Job: hold the top edge of a lantern's glass pane, and let it go again when the pane has to be replaced.

Datum: the eave plane and the lantern's vertical axis.

- The roof has a vertical skirt of 0.5 mm nickel silver, its inner face 48.95 mm from the axis, reaching 14.5 mm below the eave.
- The pane is 2 mm thick, with faces 46.75 and 48.75 mm from the axis. Its top edge is 11.4 mm below the eave; the height is cut within 0.5 mm.
- This part is fixed to the roof with heat, before any glass is near.
- The pane then swings up into place from inside the lantern, and only after that may its way back be closed, with hand tools.
- The glass must stay loose as it warms.
- 1,500 a year, three to a lantern; no dies.

The part has to be open while the pane swings in and closed afterwards, so its last fold is left to the bench. It is laser cut from 0.5 mm nickel silver and folded once on the brake to a plain angle. One leg, about 10 mm high, is soldered inside the skirt up against the eave. The other lies level above the pane's place.

Once the glass is in, the free end is folded down over its inner face. That lip covers about 3 mm of the pane and stands 0.4 mm off it. Bending it up again frees the pane.

The level part sits 0.8 mm above the nominal top edge, so a pane cut 0.5 mm too tall still has room. The tab is only 8 mm wide, which keeps the fold easy by hand.

CAD program (OpenSCAD, mm):

```openscad
/*
Roof tab, drawn with its lip folded over the pane.

x runs outward from the lantern's axis; z = 0 is the underside of the level part, 10.6 mm below the eave.
*/

$fn = 96;

T = 0.5; // all sheet
BEND_R = 0.5; // inside every fold
GAP = 0.05; // solder in a lap
GLASS = 2; // thickness
GLASS_PLAY = 0.2; // play outside the pane
WIDTH = 100;
BODY_H = 167;
PLINTH_H = 13;
PANE_H = 155;
TAB_PLAY = 0.4; // between the lip and the pane's inner face, so that the glass stays loose
ROOF_TAB_W = 8; // narrow enough to fold by hand
ROOF_TAB_LIP = 4;
HEADROOM = 0.8; // between a pane and its roof tab, which is folded to suit the glass
FLOOR_W = WIDTH - 2 * (T + GAP);
EAVE_Z = PLINTH_H + BODY_H;
WALL_X = FLOOR_W / 2 - T / 2; // middle of the floor's edges and the roof's skirts
PANE_X = WALL_X - T / 2 - GLASS_PLAY - GLASS / 2;
TAB_X = PANE_X - GLASS / 2 - TAB_PLAY - T / 2;
PANE_Z = PLINTH_H + T + BEND_R - sqrt(pow(BEND_R, 2) - pow(BEND_R - GLASS_PLAY, 2)); // a pane stands in the floor's fold
ROOF_TAB_Z = PANE_Z + PANE_H + HEADROOM;
TAB_FOOT_X = WALL_X - T - GAP;

bottom = T / 2 - ROOF_TAB_LIP;
top = EAVE_Z - ROOF_TAB_Z - T;

// centres of the folds
lip_bend = [TAB_X + T / 2 + BEND_R, -BEND_R];
foot_bend = [TAB_FOOT_X - T / 2 - BEND_R, T + BEND_R];

// Points of a quarter circle about c, from angle a to angle b
function arc(c, r, a, b) = let (n = $fn / 4)
    [for (i = [0:n]) let (t = a + (b - a) * i / n) c + r * [cos(t), sin(t)]];

section = concat(
    [[TAB_X - T / 2, bottom]],
    arc(lip_bend, BEND_R + T, 180, 90), // outside of the fold
    arc(foot_bend, BEND_R, 270, 360), // inside of the fold
    [[TAB_FOOT_X - T / 2, top], [TAB_FOOT_X + T / 2, top]],
    arc(foot_bend, BEND_R + T, 360, 270), // outside of the fold
    arc(lip_bend, BEND_R, 90, 180), // inside of the fold
    [[TAB_X + T / 2, bottom]]
);

module cleat() {
    rotate([90, 0, 0])
        linear_extrude(height = ROOF_TAB_W, center = true)
            polygon(section);
}

cleat();
```
